Design the on/off button for a battery toy. Inside the rear wall sits a small slide switch with a knob 2 × 2 mm, standing 4 mm above the switch's top face. Take that face as datum. The knob travels 2 mm, 1 mm either side of the middle.

The wall's inner face is 1.9 mm above the datum and its outer face 3.7 mm. Its slot is 5.8 mm wide and 7.8 mm long in the direction of travel, centred on the knob's middle position. A child's thumb must find the button, which should stand 1 to 2 mm proud of the wall. Nobody should be able to poke a wire past it, and it mustn't fall out. We need 100,000 a year, and the factory has to fit it without tools or glue.

The wall can do the holding, so the button needs no clip. I give it an apron inside the wall, 7.4 × 12 mm, too big for the slot. With the button 1 mm off centre the apron still laps the slot's far end by 1.1 mm, and its sides by 0.8 mm, so the slot stays covered at both ends of travel.

The thumb piece is 5 × 5 mm, which leaves 0.4 mm to the slot's sides. With the button on the knob it stands 1.7 mm proud, and its top edge is rounded.

A square pocket, 2.1 mm wide and 3.8 mm deep, slips over the knob with 0.05 mm a side. Its flared mouth lets the assembler push it on without aiming. The apron sits about 0.4 mm from the wall, so it doesn't drag.

Everything pulls one way from the apron's back, so it is a plain two-part moulding in ABS.

CAD program (CadQuery, mm):

```python
"""Slider. Sits square on the switch's knob; its apron covers the slot from inside, and the wall keeps it on.

z = 0 is the apron's back, 0.2 mm above the switch's top face. z points out through the wall, and the knob travels along y.
"""

import cadquery as cq

DRAFT = 1
BOX_DRAFT = 0.6
KNOB = 2
KNOB_L = 4
SLIDER_W = 7.4
SLIDER_L = 12
SLIDER_T = 1.4
THUMB = 5
THUMB_L = 3.8


half = KNOB / 2 + 0.05
apron = cq.Sketch().rect(SLIDER_W, SLIDER_L).vertices().fillet(1).reset()
thumb = cq.Sketch().rect(THUMB, THUMB).vertices().fillet(0.6).reset()

slider = (
    cq.Workplane("XY")
    .placeSketch(apron)
    .extrude(SLIDER_T - 0.1, taper=DRAFT)
    .union(cq.Workplane("XY").placeSketch(thumb).extrude(SLIDER_T + THUMB_L, taper=BOX_DRAFT))
    .faces(">Z")
    .edges()
    .fillet(0.5)
    .cut(cq.Workplane("XY").rect(2 * half, 2 * half).extrude(KNOB_L - 0.2))
    .cut(cq.Workplane("XY").rect(KNOB + 0.6, KNOB + 0.6).extrude(0.4, taper=45))
)

result = slider
```
